This gear drives the pinion shaft of a robot's wrist joint. All positions count outward from the shaft's shoulder.

- Driver: 19 teeth, module 0.8, 20° pressure angle, on an axis 23.6 mm away, with its teeth from 7 to 17 mm. The shaft must turn 19/40 as fast.
- Shaft: 9 mm across as far as 16.8 mm, with a key 3 mm wide and 10 long, sunk 1.8 mm. The shoulder is 15 mm across. A washer and end screw clamp the gear.
- A fixed ring nut surrounds the shaft up to 4.75 mm; its bore is 28 mm.
- The gear turns in a 36.4 mm bore.
- Peak torque 3.8 N·m, up to 2,850 rpm, in oil.
- Yearly need: 6,000, two for each robot.

Forty teeth of module 0.8 make a gear 33.6 mm across, which clears its bore by 1.4 mm all round. It can't sit directly on the shoulder, because the fixed nut is in the way. A hub 7 mm long reaches down through the nut's bore and holds the teeth 2.25 mm clear of the nut.

The hub is 15 mm across, the same as the shoulder it rests on. Above the keyway it keeps about 1.4 mm of wall, which is the thinnest section. The key takes 3.8 / 0.0045 = 840 N on 8.4 mm², or 100 MPa.

The gear runs for long hours against a hardened driver, so it is case-hardened 16MnCr5 too. It is turned, hobbed and broached, and the bore is ground after hardening so that the teeth run true on the shaft. The web stays solid at the full 10 mm width: on so small a gear a recess would save little.

CAD program (FreeCAD, mm):

```python
"""Wrist gear. z = 0 is its toothed outer face, and z runs inward: the hub's end at z = 17 rests on the shaft's shoulder."""

import math
import FreeCAD as App
import Part
from FreeCAD import Vector


def polar(radius, angle):
    return Vector(radius * math.cos(math.radians(angle)), radius * math.sin(math.radians(angle)), 0)


KEYS = {9: (3, 1.8)}  # DIN 6885, by shaft: width, depth in the shaft
BACKLASH = 0.06  # of the module, off each tooth

module, teeth, width = 0.8, 40, 10
hub, hub_length, bore = 15, 7, 9
edge = 0.3
length = width + hub_length


def spun(points):
    """A solid turned about z from (radius, z) points."""
    corners = [Vector(r, 0, z) for r, z in points]
    profile = Part.Face(Part.makePolygon(corners + corners[:1]))
    return profile.revolve(Vector(0, 0, 0), Vector(0, 0, 1), 360)


def half_tooth_angle(r):
    """Half the thickness of a 20 degree involute tooth at a radius, in degrees."""
    pitch = module * teeth / 2
    roll = [math.acos(min(pitch * math.cos(math.radians(20)) / radius, 1)) for radius in (pitch, r)]
    return math.degrees((math.pi / 2 - BACKLASH) / teeth + math.tan(roll[0]) - roll[0] - math.tan(roll[1]) + roll[1])


def flank(points):
    curve = Part.BSplineCurve()
    curve.interpolate(points)
    return curve.toShape()


def toothed():
    """The face of a spur gear, with a tooth on +x."""
    pitch = module * teeth / 2
    base, root, tip = pitch * math.cos(math.radians(20)), pitch - 1.25 * module, pitch + module
    foot = max(base, root)
    radii = [foot + (tip - foot) * k for k in (0, 0.15, 0.4, 0.7, 1)]
    at_foot, at_tip = half_tooth_angle(foot), half_tooth_angle(tip)
    step = 360 / teeth
    edges = []
    for k in range(teeth):
        mid = step * k
        if foot > root:
            edges.append(Part.makeLine(polar(root, mid - at_foot), polar(foot, mid - at_foot)))
        edges.append(flank([polar(r, mid - half_tooth_angle(r)) for r in radii]))
        edges.append(Part.Arc(polar(tip, mid - at_tip), polar(tip, mid), polar(tip, mid + at_tip)).toShape())
        edges.append(flank([polar(r, mid + half_tooth_angle(r)) for r in reversed(radii)]))
        if foot > root:
            edges.append(Part.makeLine(polar(foot, mid + at_foot), polar(root, mid + at_foot)))
        edges.append(Part.Arc(polar(root, mid + at_foot), polar(root, mid + step / 2), polar(root, mid + step - at_foot)).toShape())
    return Part.Face(Part.Wire(edges))


def keyway():
    """The keyway of a hub, on +x."""
    key_width, depth = KEYS[bore]
    reach = bore / 2 + key_width - depth + 0.2
    return Part.makeBox(reach, key_width, length, Vector(0, -key_width / 2, 0))


outer = module * (teeth + 2) / 2
blank = spun([
    (outer - edge, 0),
    (outer, edge),
    (outer, width - edge),
    (outer - edge, width),
    (hub / 2, width),
    (hub / 2, length - edge),
    (hub / 2 - edge, length),
    (bore / 2 + edge, length),
    (bore / 2, length - edge),
    (bore / 2, edge),
    (bore / 2 + edge, 0),
])
# the seam of the turned faces lies in a tooth gap, and in the keyway
blank.rotate(Vector(0, 0, 0), Vector(0, 0, 1), 180 / teeth)

wheel = blank.common(toothed().extrude(Vector(0, 0, length)))
wheel = wheel.cut(keyway())

result = wheel
Part.show(result)
```
